The turning face of a robot joint: it carries the limb and takes torque from the gear's cup. From its front face, z rearward, mm:

- Limb: M3 screws, 5 deep, on a 33 circle at 20° (none at 160°); 27 spigot, 3 long.
- Lip seal for a 38 shaft, z 0.8 to 4.8.
- Preloaded crossed roller bearing, 30 bore, z 8 to 18, then an M30 x 0.5 nut 2.5 thick.
- Gear cup: boss 27.2 outside, front at z 19.5, on a 0.15 grip shim. On a 22.4 circle of 14 equal places, hardened 3 mm dowels start at z 14.65 at places 3, 6, 10 and 13 (first is 0). M2.5 screws fill the rest and reach z 15.
- Cable tube: 26.8 flange seated at z 7, 17 collar with O-ring; M2.5 screws at places 0, 1 and 12 reach z 11.2.
- 96 N m torque, 60 N m tipping; grease behind the seal.
- 1,500 a year.

Threads lie close under a seal track here, and a preloaded bearing sits on the same piece, so it is 42CrMo4. It is turned with stock left on. After drilling and tapping, the journal, the seal track and the bores for cup and tube are ground in one setting, so that bearing, seal, cup and cable tube share an axis.

The M3 threads are 5.5 mm deep and leave 1.0 mm of steel under the 38 mm track. The journal is 30.01 mm, a light press. A groove 1.3 mm wide ends it before the nut's thread.

A web from z 7 to 19.35 takes the cup's ten M2.5 threads right through. The tube's three screws use the same holes from the front, and the tips stay 3.8 mm apart. Through holes would let grease creep out to the front, so the cup's screws go in with a thread lock of the sealing kind.

The boss centres in a 27.2 mm recess. The dowels press into 2.99 mm seats, 5 mm deep. A 2.8 mm core runs on through the web, which vents them and lets a punch drive them out.

The part in build123d (millimetres):

```python
"""Output ring. The output face, the seal's track, the bearing's journal and the flexspline's seat in one piece."""

import math
from build123d import *

EDGE, LEAD = 0.3, 0.5  # broken edges, lead-in chamfers
JOURNAL = 0.01
M2, M25, M3 = 2, 2.5, 3
PITCH = {M2: 0.4, M25: 0.45, M3: 0.5}
RUN_OUT = 1.2  # the core hole goes this far past a blind thread
STEP_H, FLANGE_T, PILOT_L = 2, 2.5, 2.8
OUTPUT_D, OUTPUT_BORE = 38, 27
OUTPUT_PCD, OUTPUT_PLACES, OUTPUT_BLANK = 33, 18, 8
OUTPUT_ANGLES = [360 * k / OUTPUT_PLACES for k in range(OUTPUT_PLACES) if k != OUTPUT_BLANK]
HUB_PCD, HUB_PLACES = 22.4, 14
HUB_SCREW_ANGLES, HUB_OPEN_ANGLES, HUB_LEDGE_ANGLES, CUP_PIN_ANGLES = (
    [360 * k / HUB_PLACES for k in places] for places in ((0, 1, 12), (2,), (4, 5, 7, 8, 9, 11), (3, 6, 10, 13)))
CUP_SCREW_ANGLES = sorted(HUB_SCREW_ANGLES + HUB_OPEN_ANGLES + HUB_LEDGE_ANGLES)
OUTPUT_DEPTH, HUB_SEAT = 5.5, 7
COLLAR_D = 17
OUTPUT_BEARING = (30, 55, 10)
RACE_BORE, RACE_OD, RACE_W = OUTPUT_BEARING
RACE_SHIM = (45, RACE_OD, 0.2)
NUT_T = 2.5
SHOULDER_R, NUT_RELIEF_W, NUT_RELIEF_DEPTH = 0.3, 1.3, 0.4
BOSS_D = 27.2
BOSS_SUNK = 1
CUP_PIN_D = 3
CUP_PIN_IN = 4.7
CUP_PIN_HOLE = CUP_PIN_D - JOURNAL
FRICTION_SHIM_T = 0.15
Z_FLANGE = 0.5
Z_RIM = Z_FLANGE + STEP_H
Z_BEARING_HOUSING = Z_RIM + FLANGE_T
Z_RACE_SHIM = Z_BEARING_HOUSING + PILOT_L
Z_RACE = Z_RACE_SHIM + RACE_SHIM[2]
Z_NUT = Z_RACE + RACE_W
Z_CUP = Z_NUT + NUT_T - BOSS_SUNK
Z_CUP_SEAT = Z_CUP - FRICTION_SHIM_T


def polar(d, angle):
    return d / 2 * math.cos(math.radians(angle)), d / 2 * math.sin(math.radians(angle))


def circle_of(d, angles, z=0):
    return [(*polar(d, a), z) for a in angles]


def chamfered(corners):
    """The points (diameter, z) of a turned outline; a third number chamfers that corner."""
    points = []
    for before, (d, z, *size), after in zip(corners[-1:] + corners, corners, corners[1:] + corners[:1]):
        for other in (before, after) if size else ():
            share = size[0] / math.hypot((other[0] - d) / 2, other[1] - z)
            points.append((d + (other[0] - d) * share, z + (other[1] - z) * share))
        if not size:
            points.append((d, z))
    return points


def half_section(corners):
    """The sketch that a turned piece is revolved from."""
    with BuildSketch(Plane.XZ) as sketch:
        with BuildLine():
            Polyline([(d / 2, z) for d, z in dict.fromkeys(chamfered(corners))], close=True)
        make_face()
    return sketch.sketch


def groove(top_d, floor_d, z, width):
    """The sketch of a square groove, outside or inside."""
    return half_section([(top_d, z), (floor_d, z), (floor_d, z + width), (top_d, z + width)])


def blind_hole(d, depth, core, core_depth):
    """A hole along +z, threaded or reamed to depth, with its drilled core and the drill's point beyond."""
    with BuildPart(mode=Mode.PRIVATE) as hole:
        revolve(half_section([(0, 0), (d, 0), (d, depth), (core, depth), (core, core_depth), (0, core_depth + 0.3 * core)]), Axis.Z)
    return hole.part


def blind_thread(size, depth):
    return blind_hole(size, depth, size - PITCH[size], depth + RUN_OUT)


RACE_JOURNAL, JOURNAL_END, OUTPUT_L = RACE_BORE + JOURNAL, Z_NUT - NUT_RELIEF_W, Z_NUT + NUT_T
OUTPUT_SECTION = [
    (OUTPUT_BORE, 0, 0.4), (OUTPUT_D, 0, EDGE), (OUTPUT_D, Z_RACE, EDGE), (RACE_JOURNAL, Z_RACE), (RACE_JOURNAL, JOURNAL_END), (RACE_BORE, Z_NUT),
    (RACE_BORE, OUTPUT_L, EDGE), (BOSS_D, OUTPUT_L, EDGE), (BOSS_D, Z_CUP_SEAT), (COLLAR_D, Z_CUP_SEAT, EDGE), (COLLAR_D, HUB_SEAT, LEAD), (OUTPUT_BORE, HUB_SEAT)]
NUT_RELIEF = (RACE_JOURNAL, RACE_BORE - 2 * NUT_RELIEF_DEPTH, JOURNAL_END, NUT_RELIEF_W)
CUP_PIN_SEAT, CUP_PIN_CORE = CUP_PIN_IN + EDGE, CUP_PIN_D - 0.2

with BuildPart() as ring:
    revolve(half_section(OUTPUT_SECTION), Axis.Z)
    fillet(ring.edges().filter_by(GeomType.CIRCLE).filter_by_position(Axis.Z, Z_RACE, Z_RACE).sort_by(SortBy.RADIUS)[0], SHOULDER_R)
    revolve(groove(*NUT_RELIEF), Axis.Z, mode=Mode.SUBTRACT)
    with Locations(circle_of(OUTPUT_PCD, OUTPUT_ANGLES)):
        add(blind_thread(M3, OUTPUT_DEPTH), mode=Mode.SUBTRACT)
    with Locations(circle_of(HUB_PCD, CUP_SCREW_ANGLES)):
        Hole(M25 / 2)
    with Locations(circle_of(HUB_PCD, CUP_PIN_ANGLES, Z_CUP_SEAT)):
        CounterBoreHole(CUP_PIN_CORE / 2, CUP_PIN_HOLE / 2, CUP_PIN_SEAT)  # the core goes through: it vents the seat, and lets a punch drive the dowel out

result = ring.part
```
